On four of a robot's servos the lead flexes with every step, and its small plug must never feel a pull. Hold the lead on the servo's case, just before it turns into the plug. Four pieces a year.

Datum: the centreline of the case's back face, at 28.5 mm from the output axis.

The lead is a flat ribbon of three wires, 3.3 mm wide and 1.1 mm thick, lying along the centreline. One free pilot for a 2 mm tapping screw, 8 mm deep, is 8.5 mm to one side; the case's edge is at 10.5 mm. On the other side, 5.3 mm from the centreline, runs the straight edge of the bracket that holds the servo. It stands 2.75 mm proud of the case.

There is no second screw hole, and the clamp must not swing round when the lead tugs.

With one screw off to the side, the clamp is a small bar across the lead, and the bracket's edge has to stop it from turning. The bar is printed 16 mm long, with square corners at the foot. It starts flush with the case's edge, where there is 15.8 mm of room, so the foot is 0.2 mm too long; it is filed until it just slips in against the bracket's edge. That edge is 13.8 mm from the screw. The foot's corners then reach at least 14.0 mm, and even with the screw hole's 0.1 mm of play there is only 13.9 mm to pass through, so the bar can't swing past. A 15.6 mm bar would slip in without filing, but with corners rounded by 0.5 mm it would reach only 13.75 mm, and swing past the edge.

A groove 3.6 mm wide and 1 mm deep straddles the ribbon. The wires are 1.1 mm thick, so they are pinched by 0.1 mm: held, but not cut.

The bar is 5 mm wide and 4.2 mm thick, higher than the bracket's edge that it leans on. An 8 mm tapping screw through its 2.2 mm hole still gets 3.8 mm into the case.

It is printed in black ABS with the groove up, so it needs no supports. Plastic is also kinder to the insulation than a metal strap.

The model, in CadQuery:

```python
"""Lead clamp. The groove runs along x; its foot is printed 0.2 too long, and filed to slip in against the bracket's edge, so that it can't turn"""

import cadquery as cq

M2_CLEAR = 2.2
SERVO_W = 21
CASE_SIDE = 8.5
CLAMP, CLAMP_GROOVE = (5, 16, 4.2), (3.6, 1)  # it presses a roll servo's lead on the case
BOTTOM = (True, True, False)

clamp = (
    cq.Workplane("XY")
    .box(*CLAMP, centered=BOTTOM)
    .translate((0, SERVO_W / 2 - CLAMP[1] / 2, 0))
    .edges("|Z and >Y")
    .fillet(0.5)  # the foot's corners stay square, to catch on the bracket's edge
    .cut(cq.Workplane("XY").box(CLAMP[0], *CLAMP_GROOVE, centered=BOTTOM))
    .faces(">Z")
    .workplane(origin=(0, CASE_SIDE, 0))
    .hole(M2_CLEAR)
)

result = clamp
```
